This is the central pinion of a planetary stage in a hip motor. It takes the rotor's torque, 4.4 N m at the peak, to three planets.

Along the axis, z = 0 is the outer face of the side plate that carries the motor, 1 mm short of the motor's flange:
- Planets: 36 teeth, module 0.7, 20 degrees, profile shift -0.3, on 16.8 mm radius, from z = 8.6 to 18.4.
- Rotor hub: a hexagon socket 6.05 mm across flats below z = -1, then a 7 mm bore up to its end face at z = 7.5.
- An encoder magnet, 6 mm across, is bonded on the end at z = -9.5.
- Ball bearing 5 × 16 × 5 from z = 21 to 26, kept on by a DIN 471 circlip.
- Further out, a 6 mm bore from z = 33 to 39 leaves room.
- The rotor goes in last, along +z. Its magnets reach the stator 14.5 mm before home and pull sideways, so it must be guided by then.
- Ratio 8 to 1 with an 84-tooth ring; 700 a year.

The ratio and the ring leave 84 / 7 = 12 teeth. So few would be undercut at 20 degrees, and a profile shift of +0.3 just prevents it. The tip diameter is then 10.2 mm, too small to bore for a shaft, so gear and shaft are one piece.

It is turned from 16MnCr5 bar, milled, hobbed and case-hardened, and its seats are ground. Each planet takes 4.4 / 0.0042 / 3 = 350 N, which calls for hard flanks on a tough core.

The drive end is a hexagon 6 mm across flats. It sees about 4,400 / 41 mm³ = 107 MPa in torsion. The teeth run from z = 7.5 to 19, past both faces of the planets, and their lower end seats on the hub.

A 5.005 mm journal holds the bearing, with the circlip's groove at z = 26. Beyond it a 4.9 mm pilot runs on to z = 38. It enters the bearing 17 mm before home, 2.5 mm before the magnets reach the stator.

The part in CadQuery (millimetres):

```python
"""Sun gear."""

import math
import cadquery as cq

SLIP = 0.02  # off the shank's radius: the bond line in the rotor hub
K5 = 0.005  # on the diameter of a journal that holds a bearing's inner ring
MODULE, SHIFT, BACKLASH = 0.7, 0.3, 0.04
SUN_TEETH = 12
SUN_TIP_R = MODULE * (SUN_TEETH / 2 + 1 + SHIFT)
GEAR_Z1 = 19
TIP_BORE = 5
SMALL_W = 5
TIP_BEARING_Z = 21
TIP_JOURNAL_R = (TIP_BORE + K5) / 2
MAGNET_H = 2.5
MAGNET_Z = -12
SUN_Z0, SUN_SHANK_R, SUN_HEX, SUN_HEX_Z, JOURNAL_Z, CLIP_R, CLIP_W = 7.5, 3.5, 6, 0, 28, 2.4, 0.8  # groove for a DIN 471 circlip
SUN_PILOT_R, SUN_END_Z = 2.45, 38  # the pilot is in the sun's bearing before the magnets reach the stator
CLIP_Z = TIP_BEARING_Z + SMALL_W
SUN = [(0, MAGNET_Z + MAGNET_H), (SUN_SHANK_R - SLIP, MAGNET_Z + MAGNET_H, 0.5), (SUN_SHANK_R - SLIP, SUN_Z0), (SUN_TIP_R, SUN_Z0), (SUN_TIP_R, GEAR_Z1, 0.4),
       (SUN_SHANK_R, GEAR_Z1), (SUN_SHANK_R, TIP_BEARING_Z), (TIP_JOURNAL_R, TIP_BEARING_Z), (TIP_JOURNAL_R, JOURNAL_Z), (SUN_PILOT_R, JOURNAL_Z + 0.5),
       (SUN_PILOT_R, SUN_END_Z, 0.8), (0, SUN_END_Z)]


def polar(radius, angle):
    return radius * math.cos(math.radians(angle)), radius * math.sin(math.radians(angle))


def chamfered(rows):
    """The corners of a turned piece's half section, with its chamfers cut."""
    points = []
    for k, row in enumerate(rows):
        here = cq.Vector(*row[:2])
        ways = [(cq.Vector(*rows[(k + step) % len(rows)][:2]) - here).normalized() for step in (-1, 1)]
        points += [here + way * row[2] for way in ways] if len(row) > 2 else [here]
    return [(p.x, p.y) for p in points]


def involute_gear(teeth, shift, tip_r, root_r, thinner):
    """Flanks of a 20 degree spur gear with a tooth on +x: for each tooth, the points of both flanks."""
    pressure = math.radians(20)
    base_r = MODULE * teeth / 2 * math.cos(pressure)
    roll = lambda angle: math.tan(angle) - angle
    half = lambda r: math.degrees((math.pi / 2 + 2 * shift * math.tan(pressure) - thinner / MODULE) / teeth + roll(pressure) - roll(math.acos(min(base_r / r, 1))))
    start = max(base_r, root_r)
    radii = [root_r] * (root_r < base_r) + [start + (tip_r - start) * k / 4 for k in range(5)]
    return [([polar(r, k * 360 / teeth - half(r)) for r in radii], [polar(r, k * 360 / teeth + half(r)) for r in reversed(radii)]) for k in range(teeth)]


def gear_outline(plane, flanks):
    outline = plane.moveTo(*flanks[0][0][0])
    for k, (rise, fall) in enumerate(flanks):
        if k > 0:
            outline = outline.lineTo(*rise[0])
        outline = outline.spline(rise[1:], includeCurrent=True).lineTo(*fall[0]).spline(fall[1:], includeCurrent=True)
    return outline.close()


sun = cq.Workplane("XZ").polyline(chamfered(SUN)).close().revolve(360, (0, 0, 0), (0, 1, 0))

# the gaps between the teeth
gear_plane = cq.Workplane("XY", origin=(0, 0, SUN_Z0))
flanks = involute_gear(SUN_TEETH, SHIFT, SUN_TIP_R + 0.05, SUN_TIP_R - 2.25 * MODULE, BACKLASH)
teeth = gear_outline(gear_plane, flanks).extrude(GEAR_Z1 - SUN_Z0)
gaps = cq.Workplane("XY", origin=(0, 0, SUN_Z0)).circle(SUN_TIP_R + 1).extrude(GEAR_Z1 - SUN_Z0).cut(teeth)
sun = sun.cut(gaps)

# the hexagon that the rotor drives
sun = sun.cut(
    cq.Workplane("XY", origin=(0, 0, SUN_HEX_Z))
    .circle(SUN_TIP_R)
    .polygon(6, SUN_HEX / math.cos(math.pi / 6))
    .extrude(MAGNET_Z)
)

sun = sun.cut(cq.Workplane("XY", origin=(0, 0, CLIP_Z)).circle(TIP_BORE).circle(CLIP_R).extrude(CLIP_W))

result = sun
```
